The pitch motor of a drone's camera gimbal needs a housing that holds its fixed end and joins it to the gimbal's frame.

Datum: x is the pitch axis, with the camera toward +x; y points rearward.

- Motor: 25 mm across, from x = −40.5 (fixed end, four M2 at radius 8 mm) to x = −24.5, where it carries the camera head. The head must not be touched.
- Motor and head are already in place when this piece is fitted, from −x. The motor's two leads, 1.4 mm thick, leave rearward at x = −36.6, one above the other, and enter a groove in the frame's end that starts at x = −29.7 and is open toward the head.
- Frame: a face at x = −32 with M2.5 threads at y = 34, z ±6.8 and a 3 mm peg, 3 mm long, between them. The frame's end is at y = 30.2. Its round cup begins at y = 38 and reaches out to x = −32.5; keep clear of it.
- Load: the head's weight at full thrust, 3.6 N, and 50 N·mm of motor torque.
- Dripping water, dust. 150 a year.

The motor alone sets the camera's axis, so this housing must locate it well and still slide on last. I sinter it in PA12 as a cup 30 mm across with an arm.

The cup's floor is 3 mm thick. Above it a 25.2 mm pilot, 1.5 mm long, centres the motor's fixed end; beyond that the bore opens to 26.6 mm, so the turning part runs free. The rim ends 0.8 mm short of the head. A slot 3.2 mm wide, open toward the head, lets the housing pass over the leads.

The arm is 22 mm high and laps the frame's face with a 5 mm tongue. A 3.3 mm hole fits the peg. Weight and torque together put (3.6 × 34 + 50) / 13.6 = 13 N of shear on each M2.5 screw, which is little. Screw heads are recessed: 1 mm at the motor, 2.5 mm at the tongue.

The part in FreeCAD (millimetres):

```python
"""Motor pod."""

import math
import FreeCAD as App
import Part
from FreeCAD import Vector

PILOT_H, PILOT_PLAY, LEAD_IN = 1.5, 0.2, 0.5  # spigots, pegs and cups that locate a piece on a sintered one
HEAD_X = (-21, 21.5)
LID_T = 3.5
PITCH_MOTOR = (25, 16, 4, 2, 8, 6.5)
MOTOR_POD_D = 30
MOTOR_POD_X = (-43.5, -25.3)
YOKE_H = 22
CUP_Y = (38, 48)
LAP_X = (-37, -32)
LAP_Y = 30.2
LAP_SCREWS = (34, 6.8)
LEAD_WAY = 3.2
LAP_PEG = (3, 3.3)
CLEAR = {1.6: 1.8, 2: 2.4, 2.5: 2.9, 3: 3.4}  # clearance holes
CAP_HEAD = {1.6: 3, 2: 3.8, 2.5: 4.5, 3: 5.5}
X_AXIS = Vector(1, 0, 0)


def polar(r, angle):
    return r * math.cos(math.radians(angle)), r * math.sin(math.radians(angle))


def cross(r, start=0):
    return [polar(r, start + 90 * k) for k in range(4)]


def rod(at, d, length):
    """A cylinder from at, along +x."""
    return Part.makeCylinder(d / 2, length, at, X_AXIS)


def counterbores(places, m, under, over):
    """Screw holes along x, with the heads seated at places and toward -x."""
    holes = []
    for p in places:
        holes.append(rod(p, CLEAR[m], under))
        holes.append(rod(p - X_AXIS * over, CAP_HEAD[m] + 0.4, over))
    return holes


def plate(corners, height):
    """A plate through corners (x, y, radius), centred on z = 0."""
    points = [Vector(x, y, -height / 2) for x, y, r in corners]
    solid = Part.Face(Part.makePolygon(points + points[:1])).extrude(Vector(0, 0, height))
    for x, y, r in corners:
        if r:
            middle = Vector(x, y, 0)
            solid = solid.makeFillet(r, [e for e in solid.Edges if (e.CenterOfMass - middle).Length < 1e-4])
    return solid


SIDES = (1, -1)
POD_FLOOR = HEAD_X[0] - LID_T - PITCH_MOTOR[1] - MOTOR_POD_X[0]

(x0, x1), shoulder = MOTOR_POD_X, LAP_Y - PILOT_PLAY / 2
pod = rod(Vector(x0, 0, 0), MOTOR_POD_D, x1 - x0)
pod = pod.makeFillet(1, [e for e in pod.Edges if abs(e.CenterOfMass.x - x0) < 1e-4])
yoke = plate([(x0 + 2, 0, 0), (x1, 0, 0), (x1, shoulder, 0), (LAP_X[1], shoulder, 0), (LAP_X[1], CUP_Y[0] - 0.3, 0),
              (LAP_X[0], CUP_Y[0] - 0.3, 1), (LAP_X[0], 22, 3), (x0 + 2, 15, 3)], YOKE_H)
pod = pod.fuse(yoke).removeSplitter()

pilot_d, pilot_x = PITCH_MOTOR[0] + PILOT_PLAY, x0 + POD_FLOOR + PILOT_H
pod = pod.cut(rod(Vector(x0 + POD_FLOOR, 0, 0), pilot_d, x1 - x0))  # the stator's pilot
pod = pod.cut(rod(Vector(pilot_x, 0, 0), PITCH_MOTOR[0] + 1.6, x1 - x0))
pod = pod.cut(Part.makeCone(pilot_d / 2, pilot_d / 2 + LEAD_IN, LEAD_IN, Vector(pilot_x - LEAD_IN, 0, 0), X_AXIS))

# The slot is open toward the head, so the pod slides over the motor with its lead
pod = pod.cut(plate([(x1, 0, 0), (x1, shoulder, 0), (x1 - 5.2, shoulder, 0), (-38.2, 16, 0), (-38.2, 0, 0)], LEAD_WAY))

holes = counterbores([Vector(x0 + 1, y, z) for y, z in cross(PITCH_MOTOR[4])], 2, POD_FLOOR - 1, 1)
holes += counterbores([Vector(LAP_X[1] - 2.5, LAP_SCREWS[0], s * LAP_SCREWS[1]) for s in SIDES], 2.5, 2.5, 3)
peg_deep = LAP_PEG[0] + 0.5
holes.append(rod(Vector(LAP_X[1] - peg_deep, LAP_SCREWS[0], 0), LAP_PEG[1], peg_deep))
for hole in holes:
    pod = pod.cut(hole)

result = pod.removeSplitter()
Part.show(result)
```
